At one end of each 10 kV coil, two leads meet on a single copper tail and are brazed in one heat. The joint needs insulating: 1500 a year.

- Datum: the tail's tip is z = 0. The tail is 2.5 thick and 4 wide, upright from z = -15, and bends away below that, toward the coil, at a radius of 10.
- Lead one leaves upward on the tail's axis. Lead two leaves downward, 4.55 to the side, away from the coil.
- Both are 7.9 across over their paper. Their bare strands lie along the tail from z = -10 to 0; lead one's paper starts at z = 0 and lead two's at z = -10.
- The coil's face is 16 from the tail's axis, on the side away from lead two. On the same side the coil's pressboard end ring, already in place, comes to 6.1 from that axis, from z = -6 to z = 14. The earthed tank wall is more than 35 away.
- Fitted by hand after brazing, dried at 120 °C, then in hot oil.

A sleeve slipped over the first lead before brazing would need a bore of 12.5 to pass over the pair, and would stand open round the single lead. Crepe paper tape can be worked round both, follows the lump between them, and soaks up oil.

The build is 1.5, half-lapped, over each lead: 10.9 across each, and 15.5 over the pair. It leaves more than 10 to the coil's face, but only 0.65 to the end ring. The ring is an insulator, so a lap that builds up and touches it does no harm. Behind the first lead the tape has 2 to pass through, so there it goes on in cut lengths, not off a roll.

Each lead's paper is overlapped by 10, so neither seam lies open. That takes the wrap up to z = 10 on the first lead and down to z = -20 on the second, 30 in all. Round the tail alone it could stop at z = -15, where the upright end stops and the bend begins, but then the last 5 on the second lead couldn't be wound: that lead's full paper would overlap the tail's edge by 1.4, and the bend still lies against it at z = -20 and would slit its wrap. So the fitter pares the paper off where it faces the tail, which is at the same voltage, from z = -10 until the bend clears it at z = -21, and the tape goes round tail and lead together down to z = -20. There the bend has carried the tail a little toward the coil, and it still has 1.5 of paper round it. The strands of the second lead end at z = 0, and the tape carries on 1.5 past them to close over their cut ends.

The model, in CadQuery:

```python
"""Line wrap. It also takes in the delta link, which comes up from below and is brazed in the same heat."""

import cadquery as cq

EDGE = 0.5
GLUE_GAP = 0.05
LINE_LEAD_D = 7.9
LINE_STRANDS_D = 5.1
TAIL_W, TAIL_T = 4, 2.5  # no wider than a turn
TAIL_BEND_R = 10  # where a tail turns up on edge
TAIL_END, JOINT_LAP = 15, 10  # a tail's upright end, and the strands' lap on it
JOINT_OVER, JOINT_PAPER = 10, 1.5  # the tape's lap on the lead's paper, and its build
LINK_BESIDE = (TAIL_W + LINE_STRANDS_D) / 2  # the strands of a delta link lie on the outer edge of the line tail


def pin(d, length, edge):
    return cq.Workplane("XY").circle(d / 2).extrude(length).edges("%CIRCLE").chamfer(edge)


def joint_room(d):
    """For a lead and its strands, which lie on the tail up to its tip on z = 0."""
    return (
        cq.Workplane("XY", origin=(0, 0, -JOINT_LAP))
        .circle(d / 2 + GLUE_GAP)
        .extrude(JOINT_LAP + JOINT_OVER)
    )


def joint_wrap(d):
    """Crepe paper, taped from the tail's bend over the brazed joint and on along the lead."""
    return pin(d + 2 * JOINT_PAPER, JOINT_LAP + 2 * JOINT_OVER, EDGE).translate(
        (0, 0, -JOINT_LAP - JOINT_OVER)
    )


link_wrap = pin(
    LINE_LEAD_D + 2 * JOINT_PAPER, JOINT_PAPER + JOINT_LAP + JOINT_OVER, EDGE
).translate((0, LINK_BESIDE, -JOINT_LAP - JOINT_OVER))

# tail and link are taped together, the link's paper pared off between them;
# the slot follows the tail into its bend, and out through the wrap's lower end
tail_bend = (
    cq.Workplane("XY", origin=(0, 0, -TAIL_END))
    .rect(TAIL_T, TAIL_W)
    .revolve(90, (0, -TAIL_BEND_R, 0), (-1, -TAIL_BEND_R, 0))
)
tail_slot = cq.Workplane("XY").rect(TAIL_T, TAIL_W).extrude(-TAIL_END).union(tail_bend)

result = (
    joint_wrap(LINE_LEAD_D)
    .union(link_wrap)
    .cut(joint_room(LINE_LEAD_D))
    .cut(joint_room(LINE_LEAD_D).translate((0, LINK_BESIDE, -JOINT_OVER)))
    .cut(tail_slot)
)
```
